The legs of a drone stand in pairs. Each pair is tied together at two heights, and this part is the tie.

- The legs are parallel aluminium tubes, 20 mm outside, 134 mm between axes.
- The ties sit 133 and 365 mm up the leg from the skid's axis. The upper one rests on another fitting, whose top is at 352 mm.
- The legs bend on landing and may not be drilled at these places.
- Ties are slid on from the top of the legs, then fixed.
- When the loaded aircraft is pushed over the ground, each leg is dragged along the skid with 44 N.
- Payloads are loaded from below, between the two pairs.
- One design should serve both heights and both sides; 4,000 a year. Mud and rain.

Since the legs may not be drilled, the brace grips them. Each end is a collar, 26 mm outside and 26 mm high, with a 2 mm slit and two lugs for an M3 pinch bolt. The 20.2 mm bore slides on freely, and the bolt closes it.

Dragging bends the joint at the lower brace with 44 N x (133 + 232)/2 mm = 8 N m. The beam is 18 mm high and 12 mm wide, cored by four windows that leave two 2.4 mm side walls. With their draft these give about 245 mm3, so the stress is near 33 MPa, which moist PA6-GF30 bears.

The windows widen from the middle towards both faces, so the mould's halves form them without side cores. They also keep the beam's walls about as thin as the collars, so it cools evenly. The part is the same at both ends, and one mould serves all four places.

The model, in CadQuery:

```python
"""Leg brace. z runs up the legs from the brace's mid-height, which sits 133 or 365 mm up them from the skid's axis; the origin lies midway between the legs."""

import math
import cadquery as cq

DRAFT = 0.6  # beam, lugs, windows and slit
WALL_DRAFT = 1
LEAD_IN = 0.5
M3_CLEAR = 3.4
LEG_D = 20
LEG_Y = 67
LEG_PLAY = 0.2  # of drawn tube in seats and collars
COLLAR_D, SLIT, LUG_T, LUG_L, LUG_H, LUG_BOLT_X = 26, 2, 4.4, 20, 11, 15.5
BRACE_H = 26
BEAM_H = 18
BEAM_W = 12
BRACE_CELLS = 4


def tan(angle):
    return math.tan(math.radians(angle))


def turned(profile):
    """A body of revolution about z from (radius, height) corners."""
    return cq.Workplane("XZ").polyline(profile).close().revolve(360, (0, 0, 0), (0, 1, 0))


def drawn(length, width, half, draft=DRAFT):
    """A rectangle drawn both ways out of the parting at z = 0 with draft."""
    inset = 2 * half * tan(draft)
    return (
        cq.Workplane("XY")
        .rect(length, width)
        .workplane(offset=half)
        .rect(length - inset, width - inset)
        .loft(ruled=True)
        .mirror("XY", union=True)
    )


SEAT_D = LEG_D + LEG_PLAY
LUG_HALF = SLIT / 2 + LUG_T


def window(length, width, half):
    """An opening along z that widens from the parting to both faces."""
    return drawn(length, width, half, -DRAFT)


def leg_ring(height):
    """A ring on z, and the bore to take from it."""
    half, outer, seat = height / 2, COLLAR_D / 2, SEAT_D / 2
    slope = tan(WALL_DRAFT)
    solid = turned([(0, -half), (outer - half * slope, -half), (outer, 0), (outer - half * slope, half), (0, half)])

    # 45 degree lead-ins at both mouths run into the drafted bore at z = +-foot
    mouth = seat + 0.2 + LEAD_IN
    foot = (half - mouth + seat) / (1 - slope)
    bore = turned([
        (0, -half),
        (mouth, -half),
        (seat + foot * slope, -foot),
        (seat, 0),
        (seat + foot * slope, foot),
        (mouth, half),
        (0, half),
    ])
    return solid, bore


def collar(height):
    """A ring on z with a pair of lugs towards +x, and the bore, slit and bolt hole to take from it."""
    band, bore = leg_ring(height)
    lugs = drawn(LUG_L, 2 * LUG_HALF, LUG_H / 2).translate((LUG_L / 2, 0, 0))
    slit = window(LUG_L + 1, SLIT, height / 2).translate(((LUG_L + 1) / 2, 0, 0))
    bolt = (
        cq.Workplane("XZ", origin=(LUG_BOLT_X, 0, 0))
        .circle(M3_CLEAR / 2)
        .extrude(LUG_HALF + 1, both=True)
    )
    return band.union(lugs), bore.union(slit).union(bolt)


(solid, room), wall = collar(BRACE_H), 2.4
pitch = (2 * LEG_Y - COLLAR_D + wall) / BRACE_CELLS

brace = drawn(BEAM_W, 2 * LEG_Y, BEAM_H / 2)
cell = window(BEAM_W - 2 * wall, pitch - wall, BEAM_H / 2)
for i in range(BRACE_CELLS):
    brace = brace.cut(cell.translate((0, (i - (BRACE_CELLS - 1) / 2) * pitch, 0)))
for y in (LEG_Y, -LEG_Y):
    brace = brace.union(solid.translate((0, y, 0))).cut(room.translate((0, y, 0)))

result = brace
```
